- Job: stiffen one rear post of a welded cabinet frame against sideways bending. A balance of 2.1 kg and a filter magazine hang from rails on this post, 117 and 137 mm inboard of its centre.
- Post: steel tube 40 × 40 × 4 mm, upright. Heights count from the floor.
- Cross rails meet the post at 700 mm (top face) and 1,830 mm (underside). A corner plate reaches down to 1,800 mm. A cover's flange, 1.5 mm thick, lies on the lower rail to within 5 mm of the post; to come out, the cover lifts 30 mm, then moves 45 mm inboard.
- Free space inboard of the post: 40 mm.
- Wanted: at least half as much stiffness again in that direction.
- Hands and cables pass close by during service.
- Quantity: 25 a year.

Stiffness grows with the square of the distance from the post's middle, so a thin strip on edge does more than a thicker wall. The tube alone has about 116,000 mm⁴. A strip of 3 × 25 mm, standing on its inboard face, brings that to about 190,000 mm⁴, some 60% more, for only 0.6 kg.

It is laser-cut from S235, welded to the post and coated with the frame. It runs from 750 to 1,737 mm: that leaves 50 mm below, where the cover's flange lifts and slides out from under the strip, and keeps it clear of the corner plate above, while covering most of the free length.

The upper corner is cut off at 45°, down to a 3 mm land at the post, so no square corner stands out there for hands and cables to catch on. The lower corner stays square, behind a cover.

The model, in build123d:

```python
"""Post rib."""

import math
from build123d import *

GUSSET_T = 3
POST_RIB_W, POST_RIB_Z = 25, (750, 1737)  # runs down the right rear post
SKETCH_PLANE = {"x": (Plane.YZ, 1), "y": (Plane.XZ, -1), "z": (Plane.XY, 1)}


def rounded_path(points, closed):
    """The lines and arcs through corners, each a point and its radius."""
    runs = []
    for k, (corner, radius) in enumerate(points):
        if radius and (closed or 0 < k < len(points) - 1):
            back, on = ((points[j % len(points)][0] - corner).normalized() for j in (k - 1, k + 1))
            half = math.radians(back.get_angle(on)) / 2
            reach = radius / math.tan(half)
            runs.append((corner + back * reach, corner + (back + on).normalized() * (radius / math.sin(half) - radius), corner + on * reach))
        else:
            runs.append((corner,))
    edges = []
    for run, following in zip(runs, runs[1:] + runs[:1] if closed else runs[1:]):
        if len(run) == 3:
            edges.append(Edge.make_three_point_arc(*run))
        if (following[0] - run[-1]).length > 1e-5:
            edges.append(Edge.make_line(run[-1], following[0]))
    return Wire(edges)


def profile(plane, corners):
    """A sketch through corners (u, v), or (u, v, radius) where they are rounded."""
    with BuildSketch(plane) as sketch:
        add(Face(rounded_path([(Vector(c[0], c[1]), c[2] if len(c) > 2 else 0) for c in corners], True)))
    return sketch.sketch


def prism(axis, corners, low, high, mode=Mode.ADD):
    """Extrudes a profile along x (corners in y, z), y (x, z) or z (x, y)."""
    plane, sense = SKETCH_PLANE[axis]
    extrude(profile(plane.offset(sense * low), corners), amount=high - low, dir=plane.z_dir * sense, mode=mode)


low, top = POST_RIB_Z
with BuildPart() as rib:
    prism("y", [(0, low), (POST_RIB_W, low), (POST_RIB_W, top - POST_RIB_W + GUSSET_T), (GUSSET_T, top), (0, top)], 0, GUSSET_T)

result = rib.part
```
